The top jet of an oil diffusion pump is fed by its own central chimney. This part stands on the boiler floor, gathers vapour for the chimney and carries it.

- Share: about a seventh of the boiler's vapour. The heaters under the floor run in arcs of similar angle at radii of 102, 134, 166, 198, 230 and 262 mm.
- Chimney: a tube 144 outside and 140 inside, 4.8 kg, standing 80 above the floor.
- Centring: three lugs on the floor at 0, 120 and 240°, with outer edges at radius 132.5. Above 6 high they lean inwards, to radius 94 at 55 high.
- Oil lies about 20 deep. It must flow in from outside, but vapour must not.
- It lifts off upwards for washing in solvent.
- Runs near 230 °C in vacuum.
- 60 a year, with no money for press dies.

The bell's width sets the top jet's share of vapour. At 270 outside it covers the whole 102 run and half of the 134 run: (102 + 67) ÷ 1,092 = 15% of the heaters, close to the seventh asked for.

It is spun from 2 mm DC01, a soft sheet that follows a former without press dies. The shape never narrows on its way down, so it comes off the former. Nickel plating keeps it from rusting; paint would give off gas.

The lower wall is upright with a 266 bore, so it drops over the lugs with 0.5 to spare. Above 40 it slopes in to a flat top. The chimney's wall stands on this flat with 8 of ledge outside it for the weld.

Six round notches, 8 wide, cut the bottom edge and reach 7 up. With oil 20 deep they stay covered, so oil passes and vapour doesn't. They start at 30° and lie 60° apart, which keeps them clear of the lugs.

CAD program (OpenSCAD, mm):

```openscad
// Chimney foot. z = 0 is the flat top, where the chimney stands; the boiler floor is at z = -80.

$fn = 96;

JET_T = 2;
JET_BEND = 6;
RETURN_D = 8;
RETURN_H = 3;
CHIMNEY_R = 72;
// the chimney's foot covers a seventh of the heaters, the top jet's share
BELL_R = 135;
BELL_H = 80;
BELL_N = 6;

eps = 1;
run_out = 20; // the mandrel goes on below the rim, and is trimmed there

// A place whose z points outward and whose x points down.
module radial(angle, r, z, side = 0) {
    rotate([0, 0, angle]) translate([r, side, z]) rotate([0, 90, 0]) children();
}

module rod(d, z0, z1) {
    translate([0, 0, z0]) cylinder(d = d, h = z1 - z0);
}

// The inside of a spun piece, with rounded bends, grown by t.
module mandrel(corners, t = 0, bend = JET_BEND) {
    offset(r = bend + t) offset(delta = -bend) polygon(corners);
}

module chimney_foot_mandrel(t = 0) {
    mandrel([
        [0, -JET_T],
        [CHIMNEY_R + 10, -JET_T],
        [BELL_R - JET_T, -BELL_H / 2],
        [BELL_R - JET_T, -BELL_H - run_out],
        [0, -BELL_H - run_out]
    ], t);
}

module chimney_foot_profile() {
    intersection() {
        difference() {
            chimney_foot_mandrel(JET_T);
            chimney_foot_mandrel();
        }
        // from the hole in the centre to the rim
        translate([CHIMNEY_R - 8, -BELL_H])
            square([BELL_R - CHIMNEY_R + 8 + eps, BELL_H + eps]);
    }
}

module oil_returns(r, n, height) {
    for (i = [0 : n - 1])
        radial(180 / n + i * 360 / n, r, RETURN_H - height)
            rod(RETURN_D, -6, 1);
}

difference() {
    rotate_extrude($fn = 360) chimney_foot_profile();
    oil_returns(BELL_R, BELL_N, BELL_H);
}
```
